One cheek of a robot's elbow is open at the side, where the drive is bolted in. This part closes it. Positions are from the elbow axis, heights from the cheek's flat rim.

- Rim outline: an arc of R124.4 about the axis and one of R86.4 about a point 12 mm back and 203 mm down, joined by tangents. The cast wall there is about 10 mm wide, with a boss 20 mm wide on its inside for each M6 cover screw.
- A gasket, 0.8 mm thick when squeezed, lies on the rim.
- In front of the axis and above it, a stop may be bolted to the cheek. Each needs free room from 117 mm outward, 56 mm wide, from 10 mm height up.
- A 6 mm grease hose ends in an M12 x 1.5 bulkhead with a 17 mm head, 3 mm high. Hose and bulkhead need 36 mm of straight length below the head, and nothing may stand proud.
- Overall height at most 45 mm.
- Spatter, knocks, 1 m of water.
- 200 a year.

Spatter and knocks rule out plastic, and a domed shape of 414 x 249 mm would need costly press tools. A sand casting in A356, about 5 mm thick, needs only a pattern. With 5.7 mm at the rim, the inner wall would lean in by 0.2 mm from 13 mm height down, and would drag the sand as the pattern is drawn. So from that height down it opens toward the rim with 1.2° of draft, which leaves it 5.3 mm thick there.

The bulkhead sets the height. Its seat lies 34 mm above the rim, which keeps all but 2 mm of the hose's straight run above the rim, and it is sunk 5 mm so that the head stays below the 39 mm face. A boss behind it gives the thread 12 mm.

Six M6 screws hold the cover, at most 177 mm apart. Each sits in a notch that opens outward, with its head only 9 mm above the rim. The screws are short, a straight cutter reaches every seat, and no head stands out. Cast lugs 27 mm wide keep a wall of about 4 mm round each notch.

In front and above, the cover steps down to 8 mm over a width of 60 mm, which leaves room for the stops.

CAD program (build123d, mm):

```python
"""Right elbow cover."""

import math
from dataclasses import dataclass, replace
from functools import cache, cached_property
from build123d import *

WAYS = {"X": Vector(1, 0, 0), "Y": Vector(0, 1, 0), "Z": Vector(0, 0, 1)}
PITCH = {3: 0.5, 4: 0.7, 5: 0.8, 6: 1, 8: 1.25, 10: 1.5, 12: 1.75, 16: 2}
FINE_PITCH = {8: 1, 12: 1.5, 16: 1.5, 24: 1.5}  # plugs, fittings and optics
CLEARANCE = {3: 3.4, 4: 4.5, 5: 5.5, 6: 6.6, 8: 9, 10: 11, 12: 13.5, 16: 17.5}
COUNTERBORE = {3: 6.5, 4: 8, 5: 10, 6: 11, 8: 15, 10: 18}
DRILL_POINT, JIG_POINT = 140, 118  # carbide drills, and those of the drill press
DRAFT = math.tan(math.radians(1.2))


def polar(radius, degrees):
    return radius * math.cos(math.radians(degrees)), radius * math.sin(math.radians(degrees))


def level(axis, at):
    """The sketch plane across an axis: (y, z) across X, (x, z) across Y, (x, y) across Z."""
    return {"X": Plane.YZ.offset(at), "Y": Plane.XZ.offset(-at), "Z": Plane.XY.offset(at)}[axis]


def outline(points):
    """A closed sketch through corners (u, v), or (u, v, radius) where they are rounded."""
    ends = []
    for before, corner, after in zip([points[-1], *points], points, [*points[1:], points[0]]):
        here = Vector(*corner[:2])
        back, on = (Vector(*before[:2]) - here).normalized(), (Vector(*after[:2]) - here).normalized()
        radius, half = corner[2] if len(corner) > 2 else 0, math.radians(back.get_angle(on)) / 2
        run = radius / math.tan(half)
        ends.append((here + back * run, here + (back + on).normalized() * radius * (1 / math.sin(half) - 1), here + on * run) if radius else (here,))
    edges = []
    for corner, after in zip(ends, [*ends[1:], ends[0]]):
        if len(corner) == 3:
            edges.append(Edge.make_three_point_arc(*corner))
        if (after[0] - corner[-1]).length > 1e-6:
            edges.append(Edge.make_line(corner[-1], after[0]))
    return Face(Wire(edges))


def oblong(u0, u1, v0, v1, radius=0):
    return outline([(u0, v0, radius), (u1, v0, radius), (u1, v1, radius), (u0, v1, radius)])


def square(side, radius=0, at=(0, 0)):
    return oblong(at[0] - side / 2, at[0] + side / 2, at[1] - side / 2, at[1] + side / 2, radius)


def teardrop(first, second):
    """Two circles (u, v, radius) and their common tangents."""
    a, b = Vector(*first[:2]), Vector(*second[:2])
    along, lean = (b - a).normalized(), (first[2] - second[2]) / (b - a).length
    left, right = (along * lean + Vector(-along.Y, along.X) * side * math.sqrt(1 - lean**2) for side in (1, -1))
    return Face(Wire([
        Edge.make_three_point_arc(a + left * first[2], a - along * first[2], a + right * first[2]),
        Edge.make_line(a + right * first[2], b + right * second[2]),
        Edge.make_three_point_arc(b + right * second[2], b + along * second[2], b + left * second[2]),
        Edge.make_line(b + left * second[2], a + left * first[2])]))


def slot(a, b, width):
    return teardrop((*a, width / 2), (*b, width / 2))


def prism(axis, start, end, sketch):
    return Solid.extrude(level(axis, start) * sketch, WAYS[axis] * (end - start))


def pad(axis, start, end, *sketches, mode=Mode.ADD):
    extrude([level(axis, start) * s for s in sketches], amount=abs(end - start), dir=WAYS[axis] * math.copysign(1, end - start), mode=mode)


def pocket(axis, start, end, *sketches):
    pad(axis, start, end, *sketches, mode=Mode.SUBTRACT)


def drafted(axis, *sections):
    """A solid with straight sides through sketches (place along the axis, sketch)."""
    return Solid.make_loft([level(axis, at) * sketch.outer_wire() for at, sketch in sections], ruled=True)


def chamfered(profile):
    """A turned profile of corners (diameter, z), or (diameter, z, chamfer), as plain corners."""
    out = []
    for before, corner, after in zip([profile[-1], *profile], profile, [*profile[1:], profile[0]]):
        for other in (before, after) if len(corner) > 2 else (None,):
            share = corner[2] / math.hypot((other[0] - corner[0]) / 2, other[1] - corner[1]) if other else 0
            out.append(tuple(round(corner[k] + ((other or corner)[k] - corner[k]) * share, 4) for k in (0, 1)))
    return out


def half_section(profile):
    return Plane.XZ * outline([(d / 2, z) for d, z in chamfered(profile)])


def about(axis, profile, at=(0, 0)):
    """The solid of a turned profile about X, Y or Z through the point `at` of the sketch plane."""
    return Plane(level(axis, 0).from_local_coords(at), z_dir=WAYS[axis]) * Solid.revolve(half_section(profile), 360, Axis.Z)


def spots(side, at, places):
    """The way out of a face ("+Z", "-Y") and points on it."""
    return WAYS[side[1]] * int(side[0] + "1"), tuple(level(side[1], at).from_local_coords(tuple(p[:2])) for p in places)


@dataclass(frozen=True)
class Pattern:
    way: Vector
    points: tuple

    def moved(self, place):
        turn = Location((0, 0, 0), place.orientation)
        return replace(self, way=(turn * Pos(self.way)).position, points=tuple((place * Pos(p)).position for p in self.points))

    def lowered(self, by):
        return tuple(p - self.way * by for p in self.points)

    def places(self):
        return [Plane(p, z_dir=self.way).location for p in self.points]


@dataclass(frozen=True)
class Holes(Pattern):
    """Like holes under their points: "drilled", "reamed" or "tapped". `sink` is the depth of a counterbore above them, and `passage`
    the depth to which the tap drill runs on."""
    d: float
    depth: float
    kind: str = "drilled"
    through: bool = False
    sink: float = 0
    sink_d: float = 0
    fine: bool = False
    passage: float = 0
    point: float = DRILL_POINT

    def jigged(self):
        """As the drill press leaves them: its reamer runs down to the drill's point."""
        return replace(self, passage=self.depth, point=JIG_POINT)

    @property
    def pitch(self):
        return FINE_PITCH[self.d] if self.fine else PITCH.get(self.d, 0)

    @property
    def drill_d(self):
        return {"drilled": self.d, "reamed": round(self.d) - (0.2 if self.d < 13 else 0.5), "tapped": round(self.d - self.pitch + 0.01, 1)}[self.kind]

    @property
    def drill_depth(self):
        return self.passage or self.depth + {"drilled": 0, "reamed": 1, "tapped": math.ceil(1.6 * self.pitch)}[self.kind]

    def profile(self):
        top = [(0, self.sink + 0.5), (self.sink_d, self.sink + 0.5), (self.sink_d, 0), (self.d, 0)] if self.sink else [(0, 0.01), (self.d, 0.01)]
        if self.through:
            return [*top, (self.d, -self.depth - 0.01), (0, -self.depth - 0.01)]
        point = self.drill_depth + self.drill_d / 2 / math.tan(math.radians(self.point / 2))
        core = [(self.drill_d, -z) for z in sorted({self.depth, self.drill_depth})] if self.kind != "drilled" else []
        return [*top, (self.d, -self.depth), *core, (0, -point)]

    def threads(self):
        return [{"male": False, "d": self.d, "pitch": self.pitch, "from": tuple(a), "to": tuple(b)}
                for a, b in zip(self.points, self.lowered(self.depth))]


@dataclass(frozen=True)
class Screws(Pattern):
    """Like screws with their heads seated at the points; `grip` is what they clamp."""
    size: int
    length: float
    grip: float
    standard: str = "ISO4762"

    def clear(self, sink=0, depth=None):
        return Holes(self.way, self.points, CLEARANCE[self.size], depth or self.grip, through=True, sink=sink, sink_d=COUNTERBORE.get(self.size, 0))

    def tapped(self, through=0):
        depth = through or math.ceil(self.length - self.grip + 1.6 * PITCH[self.size])
        return Holes(self.way, self.lowered(self.grip), self.size, depth, "tapped", bool(through))

    def shallow(self, point=DRILL_POINT):
        """Their holes in a thin wall that has to stay shut: tapped and drilled no deeper than they need."""
        run_out = round(1.6 * PITCH[self.size], 1)
        depth = round(self.length - self.grip + run_out, 1)
        return replace(self.tapped(), depth=depth, passage=depth + run_out, point=point)


def holes(*patterns):
    """Cuts patterns of holes or bores."""
    drills = [Solid.revolve(half_section(pattern.profile()), 360, Axis.Z) for pattern in patterns]
    add([place * drill for drill, pattern in zip(drills, patterns) for place in pattern.places()], mode=Mode.SUBTRACT)


UPPER_ARM = 905
JOINT_GAP = 4  # between a barrel and the cheeks' raw cast faces
GASKET_GAP = 0.8
LARGE_COVER_SCREW = (6, 20, 9, 19.05, 27)  # size, length, grip, width of its notch and of the lug round it


@dataclass(frozen=True)
class Seam:
    """Where a cover is screwed on, along z from the seat: each screw lies in a notch that opens in its direction."""
    at: Location
    notches: tuple  # u, v, direction
    size: int
    length: float
    grip: float
    notch: float
    boss: float

    @property
    def screws(self):
        return Screws(*spots("+Z", self.grip, self.notches), self.size, self.length, self.grip)

    @property
    def tapped(self):
        return self.screws.tapped().moved(self.at)

    def notch_ends(self):
        return [((u, v), tuple(Vector(u, v) + Vector(polar(1.5 * self.notch, way)))[:2]) for u, v, way in self.notches]


def side_seam(y, notches, *sizes, z=0):
    """A seam on the left (y > 0) or right of a link; notches as (x, z, direction)."""
    flip = -1 if y > 0 else 1
    return Seam(Plane((0, y, z), x_dir=(1, 0, 0), z_dir=(0, -flip, 0)).location, tuple((u, flip * v, flip * way) for u, v, way in notches), *sizes)


def on_rim(radius, *angles):
    return [(*polar(radius, a), a) for a in angles]


TURRET_GAP = 177
COVER_WALL = 5
PLUG_THREAD = 12  # of the grease bulkheads
PLUG_LENGTH = 12
PLUG_SINK = 5
PLUG_BOSS = 32
BARREL_HALF = TURRET_GAP - JOINT_GAP
FORK_LEFT = 178
FORK_RIGHT = -BARREL_HALF
FORK_RIGHT_FACE = -212
FORK_HEAD = 128  # radius at the elbow
FORK_TAIL = (-12, -203, 90)  # x, z and radius of the lower end
LEFT_ELBOW = side_seam(FORK_LEFT, [*on_rim(114.5, 27, 76, 143), (96, -88, -14), (-103, -97, 188), (55, -240, -30), (-79, -240, 210)],
                       *LARGE_COVER_SCREW, z=UPPER_ARM)
RIGHT_ELBOW = side_seam(FORK_RIGHT, [*on_rim(115.5, -30, 52, 128), (-107.5, -69, 188), (61, -230, -22), (-81, -238, 210)], *LARGE_COVER_SCREW,
                        z=UPPER_ARM)
ELBOW_COVER_RELIEF = (112, 30, 8)  # beside each stop seat: radius, half length, floor
LEFT_ELBOW_CROWN = [(0, 0), (14, 0.6), (28, 9), (36, 22), (39, 29)]  # height, how far the outline has drawn in
RIGHT_ELBOW_CROWN = [(0, 0), (14, 0.6), (30, 9), (37, 17), (39, 23)]
ELBOW_PLUGS = Holes(*spots("+Z", FORK_RIGHT - FORK_RIGHT_FACE - PLUG_SINK, [(40, 60)]), PLUG_THREAD, PLUG_LENGTH, "tapped", True, PLUG_SINK, 22,
                    fine=True)


@dataclass(frozen=True)
class Cover:
    """A cast cover in its seam's coordinates; skin and room reach below the seam."""
    seam: Seam
    skin: Solid
    room: Solid

    @cached_property
    def shell(self):
        return (self.skin & above(GASKET_GAP)) - self.room


def above(z):
    return prism("Z", z, 200, square(2000))


def cover_of(seam, skin, room, bosses=()):
    """Leaves a lug round each screw's notch."""
    lugs = [drafted("Z", (-6, slot(a, b, seam.boss)), (90, slot(a, b, seam.boss + 5))) for a, b in seam.notch_ends()]
    return Cover(seam, skin, (room & above(-4)).cut(*lugs, *bosses))


def finished_cover(cover, *others):
    seam = cover.seam
    with BuildPart() as piece:
        add(cover.shell)
        pocket("Z", seam.grip, 90, *(slot(a, b, seam.notch) for a, b in seam.notch_ends()))
        holes(seam.screws.clear(), *others)
    return piece.part


def plug_bosses(plugs):
    return [about("Z", [(0, p.Z - plugs.depth), (PLUG_BOSS - 2, p.Z - plugs.depth), (PLUG_BOSS, p.Z + 10), (0, p.Z + 10)], (p.X, p.Y))
            for p in plugs.points]


def fork_outline(inset, z=UPPER_ARM, flip=1):
    return teardrop((0, z, FORK_HEAD - inset), (FORK_TAIL[0], z + flip * FORK_TAIL[1], FORK_TAIL[2] - inset))


@cache
def elbow_cover(left):
    seam, crown, y = (LEFT_ELBOW, LEFT_ELBOW_CROWN, FORK_LEFT) if left else (RIGHT_ELBOW, RIGHT_ELBOW_CROWN, -FORK_RIGHT)
    rim = lambda inset: fork_outline(DRAFT * y + inset, 0, -1 if left else 1)
    rows = [(-5, -0.15), *crown[1:]]
    skin = drafted("Z", *((z, rim(inset)) for z, inset in rows))
    # 1.075 at the lowest row opens the room toward the rim, with 1.2 degrees of draft for the pattern
    room = drafted("Z", *((z - COVER_WALL * k / 4, rim(inset + COVER_WALL * min(1.075, 1.2 - 0.2 * k))) for k, (z, inset) in enumerate(rows)))
    if left:
        return cover_of(seam, skin, room)
    return cover_of(seam, skin.cut(*cover_reliefs(ELBOW_COVER_RELIEF[2], 0)), room.cut(*cover_reliefs(-8, COVER_WALL - 0.5)),
                    plug_bosses(ELBOW_PLUGS))


def cover_reliefs(floor, wall):
    """The right elbow cover steps back beside the two stop seats."""
    radius, half, _ = ELBOW_COVER_RELIEF
    plan = lambda grow: oblong(radius - grow, radius + 40, -half - grow, half + grow, 10 + grow)
    return [Rot(0, 0, turn) * drafted("Z", (floor, plan(wall)), (60, plan(wall + 1.5))) for turn in (0, 90)]


def point(frame, *at):
    return [round(v, 4) for v in (frame * Pos(*at)).position]


result = finished_cover(elbow_cover(False), ELBOW_PLUGS)
```
